Two sprockets, one on each side of a gear case, drive a crawler's rubber track. Design the one that serves both places.

Distances run outward from the case's side face:
- Belt: round teeth of 3.5 mm radius. Wrapped on the wheel, 15 teeth fill a turn, with their centres 40.5 mm from the axis. The belt's edge is at 6.5.
- Axle: tapers from 15 mm at 0.5 to 13.8 mm at 2.1. From there to 7.5 it is a hexagon, 12.64 mm across flats, with its corners turned to 13.8 mm.
- A spacer sleeve, 15 mm outside, starts at 7.5. The fixed side plate starts at 7 but has a 30 mm bore round the axle.
- A rubber face seal, 20 × 35 × 4 mm, must turn with the wheel and press on the case.
- Torque: up to 12 N m at a stall.
- Sewage and grit; 160 a year.

The wheel runs in grit and can't rely on a coating, so it is 316 stainless, milled from plate with a broached hexagon.

The body is 6 mm thick and 80 mm across, with fifteen pockets of 3.8 mm radius. That leaves 0.3 mm round each belt tooth. Five 9 mm holes go through the web.

The face seal decides the inner side. The wheel runs only 0.5 mm from the case and the seal is 4 mm wide, so it sits in a ring-shaped recess 3.5 mm deep, on a 20 mm core.

A 15.5 mm counterbore, 1.6 mm deep, clears the axle's taper. The hexagon follows it for 5.3 mm; at 12.7 mm across flats it slides onto the axle with 0.06 mm of play. With the axle's corners turned off, 12 N m presses the flats with about 150 MPa at their edges, which 316 still bears. A hub of 17 mm diameter stands 0.9 mm out of the outer side. It meets the spacer sleeve inside the plate's bore, so the wheel can't rub on the plate.

CAD program (CadQuery, mm):

```python
"""Sprocket."""

import math

import cadquery as cq

BELT_IN = 40
SPROCKET_TEETH = 15
BELT_TOOTH_R = 3.5
RUN_R = 37
NOSE_W = 19.5
AXLE_HEX = 12.7
SPROCKET_X = (20, 26)
HEX_X = (21.6, 27)
SPROCKET_HUB = HEX_X[1] - SPROCKET_X[0] - 0.1
EXCLUDER, EXCLUDER_ROOM = (20, 35, 4), 37  # a face seal in each sprocket keeps grit from the gear case's lip seal
EXCLUDER_SEAT = NOSE_W + EXCLUDER[2] - SPROCKET_X[0]


def make_sprocket():
    """Its hub lies against the axle's sleeve, and keeps it off the side plate.

    z = 0 is the wheel's inner side, 0.5 out from the case's side face, and z points outward.
    NOSE_W, SPROCKET_X and HEX_X count from the track's middle, 19.5 inside that face.
    """
    width = SPROCKET_X[1] - SPROCKET_X[0]
    tooth_gaps = (
        cq.Workplane("XY")
        .polarArray(RUN_R + BELT_TOOTH_R, -90, 360, SPROCKET_TEETH)
        .circle(BELT_TOOTH_R + 0.3)
        .extrude(width)
    )
    windows = (
        cq.Workplane("XY")
        .polarArray(25.5, 180 / SPROCKET_TEETH - 90, 360, 5)
        .circle(4.5)
        .extrude(width)
    )
    excluder_seat = (
        cq.Workplane("XY")
        .circle(EXCLUDER_ROOM / 2)
        .circle(EXCLUDER[0] / 2)
        .extrude(EXCLUDER_SEAT)
    )
    hub = cq.Workplane("XY").circle(8.5).extrude(SPROCKET_HUB)
    axle = cq.Workplane("XY").polygon(6, AXLE_HEX / math.cos(math.pi / 6)).extrude(SPROCKET_HUB)
    sleeve = cq.Workplane("XY").circle(15.5 / 2).extrude(HEX_X[0] - SPROCKET_X[0])

    return (
        cq.Workplane("XY")
        .circle(BELT_IN)
        .extrude(width)
        .cut(tooth_gaps)
        .cut(windows)
        .cut(excluder_seat)
        .union(hub)
        .cut(axle)
        .cut(sleeve)
    )


result = make_sprocket()
```
